Eight flat struts, 18 by 6 mm, carry the guard frame of an underwater vehicle, and each needs a clamp that holds its inner end to the hull; that makes 1,600 a year. The clamp stands on two metal sleeves, 8 mm across and 29 mm apart, one on each side of the strut, and two M4 button-head screws pull it down through them. The strut's underside lies level with the sleeves' tops and with the plastic hull cover round them, and an M4 countersunk screw comes up through the strut midway between them. Lifting the vehicle by one guard puts about 25 N on each strut, 108 mm out from the screws. Sea water and knocks are normal.

The clamp has to press on metal only, so its sole lands on the two sleeves while a channel between them takes the strut. The channel is 18.5 mm wide and 6.3 mm deep: the strut drops in with 0.25 mm each side and can't turn. Above it 5.7 mm of aluminium remains, tapped M4, and the countersunk screw draws the strut up against it. The channel is deeper than the strut is thick because extruded flat bar can run 0.2 mm over its 6 mm: in a channel of 6 mm such a strut would meet the plastic cover before the sole meets the sleeves. At 6.3 mm it stays 0.1 mm clear of the cover, and a strut of just 6 mm is drawn up 0.3 mm clear.

25 N at 108 mm is 2.7 N·m. Tipping about the edge of the 8 mm sleeves, that adds 2,700/(2 × 4) ≈ 340 N to each M4 screw, which is little for stainless steel.

The block is 16 by 41 by 12 mm. Counterbores of 8 mm, 2 mm deep, sink most of the screw heads. Outline and holes are milled from flat 6061 bar first, then sole and channel. The top edges have a 1 mm radius, and tumbling and anodising finish it.

The model, in FreeCAD:

```python
"""Strut foot. Holds the strut's end in its channel and stands on two limiters, so that its screws squeeze only metal."""

import FreeCAD as App
import Part
from FreeCAD import Vector

FOOT_PITCH = 29
FOOT_SEAT = 10
FOOT_H = 12
FOOT, FOOT_ROUND, FOOT_HOLE, FOOT_BORE = (16, FOOT_PITCH + 12, 6), 1, 4.5, 8  # width, length, corner
STRUT = (6, 18, 2.5)
FOOT_CHANNEL = STRUT[1] + 0.5
CHANNEL_DEPTH = STRUT[0] + 0.3  # keeps a strut at the thick end of its tolerance off the plastic cover

width, length, corner = FOOT

foot = Part.makeBox(width, length, FOOT_H, Vector(-width / 2, -length / 2, 0))
foot = foot.makeFillet(corner, [e for e in foot.Edges if e.BoundBox.ZLength > FOOT_H / 2])
foot = foot.makeFillet(FOOT_ROUND, [e for e in foot.Edges if e.CenterOfMass.z > FOOT_H - 0.01])

cuts = [
    Part.makeBox(width, FOOT_CHANNEL, CHANNEL_DEPTH, Vector(-width / 2, -FOOT_CHANNEL / 2, 0)),
    Part.makeCylinder(2, FOOT_H),
]
for y in (-FOOT_PITCH / 2, FOOT_PITCH / 2):
    cuts.append(Part.makeCylinder(FOOT_HOLE / 2, FOOT_H, Vector(0, y, 0)))
    cuts.append(Part.makeCylinder(FOOT_BORE / 2, FOOT_H - FOOT_SEAT, Vector(0, y, FOOT_SEAT)))

for tool in cuts:
    foot = foot.cut(tool)

result = foot.removeSplitter()
Part.show(result)
```
